Coolant drips off the sliding door of an enclosed lathe into the slot behind the front panel. We need a part that closes this slot from below and leads the drips into the chip trough.

Measure from the panel's back face, from the inner face of its left return flange, and down from the lower edge of the wall behind the door.

- The door's lower edge hangs 43 to 46 mm behind the panel, 20 mm above the wall's edge.
- The trough's wall stands 78 mm behind the panel and is 2 mm thick. It has an opening from 1,412 to 1,460 mm along and from 17 to 27 mm down.
- Free room: 1,464 mm long, 78 mm deep, 30 mm down.
- The panel is 2 mm steel sheet.
- The air is oily, and nothing may leak to the floor.
- 120 machines a year, one each; no press tools.

A long shallow tray does both jobs. It is laser-cut and folded from 2 mm DC01, which needs no tool of its own and welds to the steel panel. The corners are welded tight, since an open fold would drip onto the floor. Powder coat protects it from the coolant.

The tray is 1,460 mm long, which leaves 2 mm at each end, and 76 mm deep, so it catches drips well to both sides of the door's edge. Its rims are 24 mm high and end 1 mm below the wall's edge, which closes the slot. The front rim gives a flat face to weld to the panel.

At the right the rear rim stops, and the floor runs on as a 44 mm wide spout. It passes the 48 mm opening with 2 mm on each side and ends 10 mm inside the trough, so the coolant does not run back down the wall. Above the spout, 6 mm of the opening stays free for the flow. The floor is level, so a film of coolant will remain.

A usual bend relief between the rear rim and the spout, 2 mm wide and 4 mm long, would be a hole in the floor. So the rim runs right up to the spout. Only the laser's cut parts them, and it is welded shut with the corners.

The spout has no sides, and the rims end 2 mm before the trough's wall, so coolant would run off there to the floor. Once the panel is fitted, the gaps beside and below the spout, from the rims through the opening, are therefore filled from inside the trough with oil-resistant sealant, up to the opening's upper edge; the 6 mm above the spout stay free. Taking the panel off means cutting this sealant and laying it anew.

The model, in OpenSCAD:

```openscad
// Door gutter. The origin is the machine's: x = 82 is the inner face of the front panel's
// left return flange, y = 2 that panel's back face, and z = 740 the lower edge of the wall
// behind the door, whose front face is at WALL_Y. panel() is the tray's own floor.

$fn = 96;

T = 2;  // sheet; bends have an inside radius of one thickness
POST_W = 80;
WALL_Y = 78;
WALL_Z = 740;
GUTTER_Z = 715;
SPOUT_X = [1496, 1540];

r = T;
back = r + T;  // from a flange's outer face to the start of its bend
close = r - 0.1;  // legs reach past their bends to close the box corners

x0 = POST_W + 2 * T;
spout = SPOUT_X[0];
x1 = SPOUT_X[1] + 2 * T;
rim = WALL_Z - GUTTER_Z - 1;
lip = 14;  // the spout's reach past the rear rim's outer face

function arc(radius, from, to) =
    let (n = $fn / 4)
    [for (i = [0 : n]) let (a = from + (to - from) * i / n)
        [back + radius * cos(a), back + radius * sin(a)]];

// Section of a bend and its leg, with the leg's outer face on x = 0;
// it runs on into the panel by one thickness.
module flange_section() {
    polygon(concat(
        [[back + T, 0]],
        arc(r + T, 270, 180),
        [[0, rim], [T, rim]],
        arc(r, 180, 270),
        [[back + T, T]]
    ));
}

// A flange along +x, with the panel toward +y. The bend goes from first to last;
// closes is how far the leg reaches past it at each end.
module flange(first, last, closes) {
    translate([first, 0, 0])
        rotate([90, 0, 90])
            linear_extrude(last - first)
                flange_section();
    translate([first - closes[0], 0, back])
        cube([last - first + closes[0] + closes[1], T, rim - back]);
}

module panel() {
    linear_extrude(T)
        polygon([
            [x0 + back, T + back],
            [x1 - back, T + back],
            [x1 - back, WALL_Y + lip],
            [spout, WALL_Y + lip],
            [spout, WALL_Y - back],
            [x0 + back, WALL_Y - back]
        ]);
}

// closes the door's slot, and leads what drips off the door into the chip trough
module gutter() {
    translate([0, 0, GUTTER_Z]) {
        panel();

        // front
        translate([x0, T, 0])
            flange(back, x1 - x0 - back, [close, close]);

        // spout end, open past the wall
        translate([x1, T, 0])
            rotate([0, 0, 90])
                flange(back, WALL_Y - T, [close, 0]);

        // wall side, right up to the spout: the cut between them is welded shut
        translate([spout, WALL_Y, 0])
            rotate([0, 0, 180])
                flange(0, spout - x0 - back, [0, close]);

        // post end
        translate([x0, WALL_Y, 0])
            rotate([0, 0, 270])
                flange(back, WALL_Y - T - back, [close, close]);
    }
}

gutter();
```
